Leads cross the inside of our robot above a long drive chain. Design a cover that keeps a sagging lead or a dropped screw off the chain's upper run.

Zero is the centreline of the lower side rail, halfway along the robot. The rail's inner face has a continuous slot for M5 nuts. The chain runs parallel to the rail, 43 mm inboard of that face, and is 17 mm wide over its pins. Its upper run tops out at 104 mm and its lower run bottoms at 32 mm. Bearing plates start 214 mm to each side of the middle. The chain runs on between them to its sprockets, 314 mm from the middle, and passes under a tie bar at each end whose top lies at 128 mm.

The chain is oiled from the outboard side with the body panel off, and the cover should stay on for that. Someone may lean on it with 50 N. Two a year.

A roof over the chain, carried from the rail below, is one folded sheet: 2 mm 5052-H32, laser-cut and bent twice. Its back is 410 mm long, which leaves 9 mm to the bearing plates at each end. A roof of that length would leave the last 109 mm of the upper run at each end, between the plates, open to a dropped screw. So the roof runs on there as a flat tongue without a lip, 110 mm long and from 10 to 58 mm inboard of the rail; it passes 3 mm above the tie bar and stays 2 mm off the lip's bend. A lead that sags across there lies on the tongue and on the inner bearing plate, whose top is no lower. A 50 N push down on the tongue's tip gives 50 × 110 / (48 × 2² / 6) = 172 MPa at its root, below the sheet's yield of 193 MPa, and bends the tongue by 10 mm.

The back stands 146 mm high against the rail. The roof reaches 64 mm inboard, with its underside 27 mm above the chain so that a whipping chain does not touch it. A 45 mm lip hangs from its edge, 10 mm clear of the pins, and ends 16 mm below the chain's top, past the upper run. A 20 mm lip would end 9 mm above the chain, and a lead could slide in beneath it.

Four M5 screws fix the foot. Two windows of 100 × 90 mm in the back let an oil can reach the chain. They leave three strips, 210 mm of width in all. A 50 N push down on the roof's edge, shared by all three, gives 50 × 63 / (210 × 2² / 6) = 22.5 MPa in them, less than an eighth of yield.

A sideways push has a lever of 112 mm, and near one end most of it falls on a single 58 mm strip: up to 50 × 112 / (58 × 2² / 6) = 145 MPa, where the sheet yields at 193 MPa. This sets the windows' length: at 170 mm they would leave 23 mm at each end, and 365 MPa would bend the guard there.

CAD program (build123d, mm):

```python
"""Chain guard. x along the chain, y outward; its back lies on y = 0, the rail's inner face.
Its lower edge lies on z = 0, 13 mm below the rail's centreline."""

from build123d import *

RAIL = 30
BELLY, PANEL_T = 80, 2
FRAME_Z = BELLY + PANEL_T
LOW_Z = FRAME_Z + RAIL / 2
M5_HOLE = 5.5
GUARD_L, GUARD_W, GUARD_H, GUARD_LIP, GUARD_Z, GUARD_SCREWS_X = 410, 64, 146, 45, 84, (-180, -60, 60, 180)
GUARD_WINDOW, GUARD_WINDOW_AT = (100, 90), (97, 78)  # to oil the chain
GUARD_TONGUE_L, GUARD_TONGUE_FROM, GUARD_TONGUE_TO = 110, 10, 58  # beyond each end, and inboard of the rail
SHEET_T, BEND_R, CORNER_R = 2, 2, 5  # folded and flat aluminium pieces inside
CUT = Mode.SUBTRACT


def folded(points, thickness, radius):
    """Section of folded sheet along a middle line."""
    with BuildSketch() as section:
        with BuildLine():
            FilletPolyline(*points, radius=radius + thickness / 2)
        trace(line_width=thickness)
    return section.sketch


def guard_holes():
    with BuildSketch() as cuts:
        with Locations(*[(x, LOW_Z - GUARD_Z) for x in GUARD_SCREWS_X]):
            Circle(M5_HOLE / 2)
        with Locations(*[(s * GUARD_WINDOW_AT[0], GUARD_WINDOW_AT[1]) for s in (-1, 1)]):
            RectangleRounded(*GUARD_WINDOW, 15)
    return cuts.sketch


half, top = SHEET_T / 2, GUARD_H - SHEET_T / 2
with BuildPart() as guard:
    with BuildSketch(Plane.YZ):
        add(folded([(-half, 0), (-half, top), (half - GUARD_W, top), (half - GUARD_W, GUARD_H - GUARD_LIP)], SHEET_T, BEND_R))
    extrude(amount=GUARD_L / 2, both=True)
    across = guard.edges().filter_by(Axis.Y).group_by(Axis.Z)
    fillet(across[0] + across[1], CORNER_R)
    with BuildSketch(Plane.XY.offset(GUARD_H - SHEET_T)):  # the roof runs on as a tongue between the bearing plates
        with Locations((0, -(GUARD_TONGUE_FROM + GUARD_TONGUE_TO) / 2)):
            RectangleRounded(GUARD_L + 2 * GUARD_TONGUE_L, GUARD_TONGUE_TO - GUARD_TONGUE_FROM, CORNER_R)
    extrude(amount=SHEET_T)
    with BuildSketch(Plane.XZ):
        add(guard_holes())
    extrude(amount=SHEET_T, mode=CUT)

result = guard.part
```
